This axle carries a toothed-belt idler on the side of a beam and lets the belt be tensioned. 300 a year, all alike.

Datum: the beam's face on the idler side. The beam is 20 mm thick there; in one place it is 15 mm, with a 5 mm spacer behind it. A slot 14 x 8.1 mm goes through. An M4 tension screw comes along the slot, 10 mm behind the datum, and pulls the axle. A 16 mm washer covers the slot at the back.

The idler has two ball bearings on a core of 7 mm outside and 4 mm bore, 13 or 9 mm long, held by an M4 screw through it. Its turning rim comes within 0.15 mm of the core's end plane. The belt pulls with up to 240 N, 6.5 mm from that end. The air is damp and slightly acid.

I turn the axle from 303 stainless, which cuts cleanly and resists the damp air.

An 8 mm shank slides in the 8.1 mm slot. It is 20.05 mm long, 0.05 mm more than the beam, so the rear washer can be tightened while the axle still slides. A 16 mm collar bridges the slot in front. A 0.5 mm nose, tapering to 7 mm, touches only the idler's core and keeps the turning rim 0.65 mm off the collar.

An M4 thread crosses the shank 10 mm behind the collar for the tension screw. Both ends have M4 threads, 6.1 mm deep for the idler and 5.3 mm for the washer. Their drilled ends stop short of the cross thread.

At the beam's face the moment is 240 x 8.5 = 2,040 N mm. The drilled shank has a section modulus of 47 mm³, so the stress is 43 MPa there.

The cross thread is the weaker place. The slot leaves the axle free along the belt's pull, so only the tension screw holds it, 18.5 mm from the belt. The moment of 240 x 18.5 = 4,440 N mm tilts the axle until collar and washer bear on the beam. Both are 16 mm wide and take half each, so the shank carries 2,220 N mm at the thread. The 4 mm hole leaves a section modulus of 14.7 mm³, so the bending stress is 151 MPa. Collar and washer also stretch the shank with 4,440 / 16 = 278 N, which adds 14 MPa on the 19.7 mm² left there. Annealed 303 yields at 190 MPa or more, so at 165 MPa the axle holds, with a margin of 1.15.

CAD program (FreeCAD, mm):

```python
"""Idler axle."""

import FreeCAD as App
import Part
from FreeCAD import Vector

UP = Vector(0, 0, 1)
DOWN = Vector(0, 0, -1)
RIGHT = Vector(1, 0, 0)
PITCH = {4: 0.7}
LEAD_IN = 0.4  # chamfer on seats, spigots and shaft ends
BEAM_W = 20
AXLE_D = 8
AXLE_L = BEAM_W + 0.05
AXLE_COLLAR = 2
AXLE_PULL = 10


def threads(shape, d, depth, at, way):
    """Tapped hole: the thread at its major diameter, and the tap drill's hole beyond it."""
    shape = shape.cut(Part.makeCylinder(d / 2, depth, at, way))
    return shape.cut(Part.makeCylinder((d - PITCH[d]) / 2, depth + 2 * PITCH[d], at, way))


def turned(*profile):
    """A solid of revolution about z, from (diameter, z) corners."""
    points = [Vector(d / 2, 0, z) for d, z in profile]
    half = Part.Face(Part.makePolygon(points + points[:1]))
    return half.revolve(Vector(0, 0, 0), UP, 360)


AXLE_THREADS = (6.1, 5.3)  # for the idler, and for the washer

axle = turned(
    (0, -AXLE_L),
    (AXLE_D - 2 * LEAD_IN, -AXLE_L),
    (AXLE_D, LEAD_IN - AXLE_L),
    (AXLE_D, 0),
    (16, 0),
    (16, AXLE_COLLAR - 0.5),
    (8, AXLE_COLLAR - 0.5),
    (7, AXLE_COLLAR),
    (0, AXLE_COLLAR),
)
ends = ((Vector(0, 0, AXLE_COLLAR), DOWN), (Vector(0, 0, -AXLE_L), UP))
for depth, (at, way) in zip(AXLE_THREADS, ends):
    axle = threads(axle, 4, depth, at, way)
axle = axle.cut(Part.makeCylinder(4 / 2, AXLE_D + 2, Vector(-AXLE_D / 2 - 1, 0, -AXLE_PULL), RIGHT))

result = axle.removeSplitter()
Part.show(result)
```
